- Holds the floor roller in a robot vacuum cleaner; removed by hand to clear hair.
- Datum: floor under the robot's middle; x right, y forward, z up.
- Roller: 42 × 160, axis y 95, z 21, middle x −3. Its bearing block stands on the cover at x −87 to −83.
- Housing: foot z 6, front wall inside y 117, windows 10.4 wide at x −63 and 57 from z 10.45. Rear wall (y 71 to 73) open below z 13.2.
- Shell opening: x −93 to 95, y 52.5 to 119.5; rear corners cut to y 57, right edge x 90.5 behind y 81. Ramps of the shell ahead of the cover's guides reach down to z 3.3.
- Head (housing, roller and cover) floats in the shell: sinks 1, rises 4.
- Latch: button 47.8 × 12.2, y 64.5, slides 12; sprung tooth 1.1 high.
- Retainer plate: z 7.9, screws (−56, 67.5), (50, 67.5).
- Rollers: 11 × 12.2 on 2 × 20 pins, (−76, 65.5), (70, 65.5), z 6.1.
- Rubber lip: foot 161 × 2.4, y 76.8, z 4.8.
- Sills from the front, 33 N upward.
- 200,000 a year.

The cover is a 2 mm ABS plate between 4 and 6 mm above the floor, with a mouth of 161 × 33 mm for the roller. A rib 4.6 mm wide crosses the mouth at its middle.

Two barbed catches at the front hook into the housing's windows, and the latch holds the rear. It slides in a 60 mm slot, and two notches 12 mm apart take its tooth, so it clicks both locked and open.

A sill arrives from the front. Three guides there hang down to 2.6 mm and rise forward at 21°. The front strip lies under the housing's wall, so at the guides the 33 N goes up into it over a lever of 8 mm at most.

Behind the guides the middle rib is too weak to carry the sill. Its section of 4.6 × 1.8 mm spans 30 mm, so 33 N at its middle would put 100 MPa into it, where ABS yields at about 40; it would bend onto the turning roller's core, 0.6 mm above it, before that. So two skids beside the mouth hang down to 2 mm from y 63 to y 109, and rise forward from there at 21°. Being 0.6 mm lower than the rib, they take the sill over from the guides and keep it off the rib. Each then bears 16.5 N under the housing's ends, over 33 mm of plate and skid, which puts 13 MPa into the ABS and bends it by 0.2 mm.

The roller pins drop into open grooves from above, and the retainer closes them. An upright wall fills the gap in the housing's rear, and the rubber lip is glued into a groove 0.8 mm deep. One slide in the tool draws the catches' barbs.

CAD program (FreeCAD, mm):

```python
"""Roller cover."""

import math

import FreeCAD as App
import Part
from FreeCAD import Vector

WALL = 2
DRAFT = 0.6
SIDES = (1, -1)  # right, left
CLEAR = 3.3
SINK = 6
RAMP = 21
HEAD_X = -3
ROLLER_Y = 95
ROLLER_L = 160
CHAMBER_W = 48
DRIVE_X = 80
COVER_Z, MOUTH = 4, (79, 112)
COVER_OUTLINE = [(-92, 57.5), (-68.5, 57.5), (-68.5, 53), (61, 53), (61, 57.5), (90, 57.5), (90, 81.5), (94.5, 81.5), (94.5, 119), (-92, 119)]
GUIDES = [(HEAD_X - 46.5, 16.5), (HEAD_X, 27), (HEAD_X + 46.5, 16.5)]  # middle, width
COVER_ROLLERS, COVER_ROLLER_D, COVER_ROLLER_Z = [(HEAD_X + s * 73, 65.5) for s in SIDES], 11, 6.1
COVER_SCREWS, RETAINER_Z = [(HEAD_X + s * 53, 67.5) for s in SIDES], 7.9
LATCH_Y = 64.5
LATCH_W = 12.6
LATCH_SLOT = 60
LATCH_TRAVEL = 12
CATCHES, LIP_Y = (HEAD_X - 60, HEAD_X + 60), 76.8
LATCH_REAR = 57
DETENT_X = (29, 42.5)
DETENT_H = 1.1


def rect(x0, x1, y0, y1, r=0):
    return poly([(x0, y0), (x1, y0), (x1, y1), (x0, y1)], r)


def patch(at, w, h, r=0):
    return rect(at[0] - w / 2, at[0] + w / 2, at[1] - h / 2, at[1] + h / 2, r)


def poly(points, r=0):
    """An outline through points; a third number is that corner's radius."""
    corners = [Vector(p[0], p[1], 0) for p in points]
    bends = []  # start, middle and end of each corner's arc
    for i, corner in enumerate(corners):
        radius = points[i][2] if len(points[i]) > 2 else r
        if not radius:
            bends.append((corner, corner, corner))
            continue
        back = (corners[i - 1] - corner).normalize()
        ahead = (corners[(i + 1) % len(corners)] - corner).normalize()
        half = back.getAngle(ahead) / 2
        reach = radius / math.tan(half)
        middle = corner + (back + ahead).normalize() * (radius / math.sin(half) - radius)
        bends.append((corner + back * reach, middle, corner + ahead * reach))
    edges = []
    for i, (start, middle, end) in enumerate(bends):
        edges.append(Part.makeLine(bends[i - 1][2], start))
        if start != end:
            edges.append(Part.Arc(start, middle, end).toShape())
    return Part.Face(Part.Wire(edges))


def pad(outline, z0, z1):
    """The outline extruded from z0 to z1."""
    return outline.translated(Vector(0, 0, z0)).extrude(Vector(0, 0, z1 - z0))


def block(x0, x1, y0, y1, z0, z1, draft=0, r=0):
    """A block from z0 to z1; with draft it narrows toward z1."""
    outline = rect(x0, x1, y0, y1, r)
    if not draft:
        return pad(outline, z0, z1)
    inset = abs(z1 - z0) * math.tan(math.radians(draft))
    end = rect(x0 + inset, x1 - inset, y0 + inset, y1 - inset, r - inset if r else 0)
    return Part.makeLoft([outline.OuterWire.translated(Vector(0, 0, z0)), end.OuterWire.translated(Vector(0, 0, z1))], True, True)


def post(at, d, z0, z1):
    return Part.makeCylinder(d / 2, z1 - z0, Vector(at[0], at[1], z0))


def along_x(outline, x0, x1):
    """An outline in y and z, extruded along x."""
    return pad(outline, x0, x1).rotated(Vector(0, 0, 0), Vector(1, 1, 1), 120)


def sill_ramp(y, z):
    """What lies over a sole at the height z that rises forward from y."""
    return along_x(poly([(y - 60, z), (y, z), (y + 40, z + 40 * math.tan(math.radians(RAMP))), (y + 40, 40), (y - 60, 40)]), -150, 150)


CHAMBER_X = (HEAD_X - ROLLER_L / 2 - 0.4, DRIVE_X - WALL)
GUARD_X = -90.8


def detent_tooth(x, gap=0):
    """Flanks of 45 degrees: the latch clicks in and out at about 6 N."""
    return poly([(x - DETENT_H - 0.8 - gap, LATCH_REAR + 0.5), (x - 0.3 - gap, LATCH_REAR - DETENT_H, 0.3), (x + 0.3 + gap, LATCH_REAR - DETENT_H, 0.3), (x + DETENT_H + 0.8 + gap, LATCH_REAR + 0.5)])


def sole(lift):
    return sill_ramp(112.6, COVER_Z - 1.4 + lift)  # the front edge lies over the shell's ramps, even when the head has sunk


top, front = COVER_Z + WALL, ROLLER_Y + CHAMBER_W / 2 - WALL

cover = pad(poly(COVER_OUTLINE, 1), COVER_Z, top)
cover = cover.cut(block(HEAD_X - ROLLER_L / 2 - 0.3, HEAD_X + ROLLER_L / 2 + 0.5, *MOUTH, 0, top, r=1))
cover = cover.fuse(block(HEAD_X - 2.3, HEAD_X + 2.3, MOUTH[0] - 1, MOUTH[1], COVER_Z - 1.4, COVER_Z + 0.4)).removeSplitter()  # middle rib
cover = cover.fuse([block(x - w / 2, x + w / 2, 109, 119, COVER_Z + 0.6, COVER_Z - 1.4, 3, 1.5) for x, w in GUIDES]).removeSplitter()
cover = cover.cut(block(-100, 100, 112, 125, 0, top).cut(sole(0)))
for x, w in GUIDES:  # chevrons on the guides
    field = block(x - w / 2 + 1.2, x + w / 2 - 1.2, 100, 120, 0, top).cut(sole(0.5))
    for s in SIDES:
        for k in range(3 if w > 20 else 2):
            chevron = poly([(x + s * (0.9 + k * 4.4), 117.6), (x + s * (2.7 + k * 4.4), 117.6), (x + s * (7 + k * 4.4), 111), (x + s * (5.2 + k * 4.4), 111)])
            cover = cover.cut(pad(chevron, 0, top).common(field))

skid = poly([(61, COVER_Z + 0.5), (61, COVER_Z), (63, COVER_Z - 2), (109, COVER_Z - 2), (109 + 2.5 / math.tan(math.radians(RAMP)), COVER_Z + 0.5)])
cover = cover.fuse([along_x(skid, *span).common(block(*span, 55, 120, COVER_Z + 0.5, 0, 3)) for span in ((-88, -85), (82.5, 86))]).removeSplitter()  # they keep a sill off the middle rib, and lead it to the cover's rollers
cover = cover.cut([pad(poly([(87.5, y + 6), (87.5, y + 4.4), (93, y - 1.6), (93, y)]), 0, COVER_Z + 0.5) for y in (101, 104.3, 107.6, 110.9)])  # grooves, clear of the skid
cover = cover.cut([*[block(x, x + 0.5, 60, LIP_Y, 0, COVER_Z + 0.3) for x in (-88.6, 86.1)],
                   *[block(*span, 59.7, 60.2, 0, COVER_Z + 0.3) for span in ((-88.6, -82), (76, 86.6))]])  # seam of the latch's panel
cover = cover.cut([block(x - 10, x + 10, 50, 57, 0, COVER_Z + 0.7) for x in (HEAD_X - 50, HEAD_X + 50)])  # finger grips
cover = cover.cut([block(x - 4.5, x + 4.5, 58.5, 74, 0, COVER_Z + 0.4) for x in (HEAD_X - 40, HEAD_X + 44)])
cover = cover.cut(block(CHAMBER_X[0] - 0.6, CHAMBER_X[1] + 0.6, LIP_Y - 1.25, LIP_Y + 1.25, 0, COVER_Z + 0.8))

cover = cover.fuse([block(CHAMBER_X[0] + 0.6, CHAMBER_X[1] - 0.6, 72.88, 74.4, top, 14.5, DRAFT),
                    block(GUARD_X + 1.6, GUARD_X + 3.3, ROLLER_Y - 8, ROLLER_Y + 8, top, 14, DRAFT)]).removeSplitter()
catch = poly([(front - 1.6, top), (front - 0.05, top), (front - 0.05, 10.5), (front + 0.75, 10.5), (front + 0.75, 11), (front - 0.5, 13.2), (front - 1.45, 13.2)])
cover = cover.fuse([along_x(catch, x - 5, x + 5) for x in CATCHES]).removeSplitter()
cover = cover.fuse([*[post(at, 8.4, top, RETAINER_Z) for at in COVER_SCREWS], *[pad(patch(at, 23, 6), top, RETAINER_Z) for at in COVER_ROLLERS],
                    block(-45, 46, LATCH_REAR - 2.6, LATCH_REAR - 0.2, top, RETAINER_Z), block(-45, 40, 72.2, 73.2, top, RETAINER_Z)]).removeSplitter()
cover = cover.cut([pad(detent_tooth(DETENT_X[1] - travel, 0.05), top, RETAINER_Z) for travel in (0, LATCH_TRAVEL)])  # notches: locked, and open

latch_slot = patch((HEAD_X, LATCH_Y), LATCH_SLOT, LATCH_W, 3)
cover = cover.cut([pad(latch_slot, 0, top), *[post(at, SINK, 0, top + 0.3) for at in COVER_SCREWS]])
cover = cover.cut([*[post(at, CLEAR, 0, 10) for at in COVER_SCREWS], *[pad(patch(at, 12.6, COVER_ROLLER_D + 1, 2), 0, 10) for at in COVER_ROLLERS]])
cover = cover.cut([*[along_x(rect(y - 1.03, y + 1.03, COVER_ROLLER_Z - 1.02, 12, 1), x - 10.1, x + 10.1) for x, y in COVER_ROLLERS],
                   *[pad(patch(at, 17, 1.4), 0, COVER_ROLLER_Z) for at in COVER_ROLLERS]])

result = cover.removeSplitter()
Part.show(result)
```
